Under the crown plate of a forklift's mast hang two chain sheaves, each between a pair of upright plates; this is one such plate, 600 a year. From the sheave's axis, with x forward and z up, the crown's underside is at z = 130 and reaches from x = -95 to 45, with a stiffening bar along its rear, in front of which x = -85 is free. The sheave turns on a 25 mm pin, whose head is held by an M6 screw 19.5 above the axis. A bar that keeps the chain in its groove joins the two plates of a pair between z = 70 and 80. With the lift stalled at its relief valve, the chain pulls down with 25 kN, 8 mm off the middle of the pair, which measures 72 mm over its outer faces.

The plate hangs in tension from the crown, so I cut it from 12 mm S355. The plates' centres are then 60 mm apart, and the one nearer the chain carries 25 x 38 / 60 = 16 kN. Across the pin hole about 55 mm of width remains: 16,000 / (55 x 12) = 24 MPa. The pin presses on its bore with 16,000 / (25 x 12) = 53 MPa.

The upper end is 108 mm wide, from x = -70 to 38, which gives a long weld and stays inside the crown's front edge and clear of the bar behind. Below, the plate narrows round the pin with 28 mm radii, but keeps 19.5 mm of metal under the bore, where the pin presses.

The pin hole is reamed only after two plates have been welded to their keeper bar, so both bores are in line whatever the weld has pulled. The clevis then goes on the crown as one unit. An M6 thread above the bore takes the pin's locating screw; both plates have it, so one drawing serves all.

The part in build123d (millimetres):

```python
"""Sheave hanger, drawn flat: from the sheave's axis x runs forward and y up; its thickness runs along z."""

from functools import cache
from build123d import *

INNER_Z = (90, 1970)
SHEAVE_AT = (-65, 1840)
HANGER_T = 12
PIN_D = 25
PIN_SCREW = 19.5


def outline(*corners, on=Plane.XY):
    """A closed sketch through corners (u, v) or (u, v, radius)."""
    with BuildSketch() as sketch:
        with BuildLine():
            Polyline(*[c[:2] for c in corners], close=True)
        make_face()
        for u, v, radius in (c for c in corners if len(c) > 2 and c[2]):
            fillet(sketch.vertices().sort_by_distance((u, v, 0))[0], radius)
    face = sketch.face()
    return on * (face if face.normal_at().Z > 0 else -face)


def holes(d, points, on=Plane.XY, reach=200):
    """Round holes through the part, to both sides of the plane. A hole at a thread's major diameter is tapped."""
    with Locations(on), Locations(*points):
        Cylinder(d / 2, 2 * reach, mode=Mode.SUBTRACT)


@cache
def make_sheave_hanger():
    top = INNER_Z[1] - SHEAVE_AT[1]
    with BuildPart() as hanger:
        extrude(outline((-70, top), (-70, 40, 30), (-28, -32, 28), (32, -32, 28), (38, top)), amount=HANGER_T)
        holes(PIN_D, [(0, 0)])
        holes(6, [(0, PIN_SCREW)])
    return hanger.part


result = make_sheave_hanger()
```
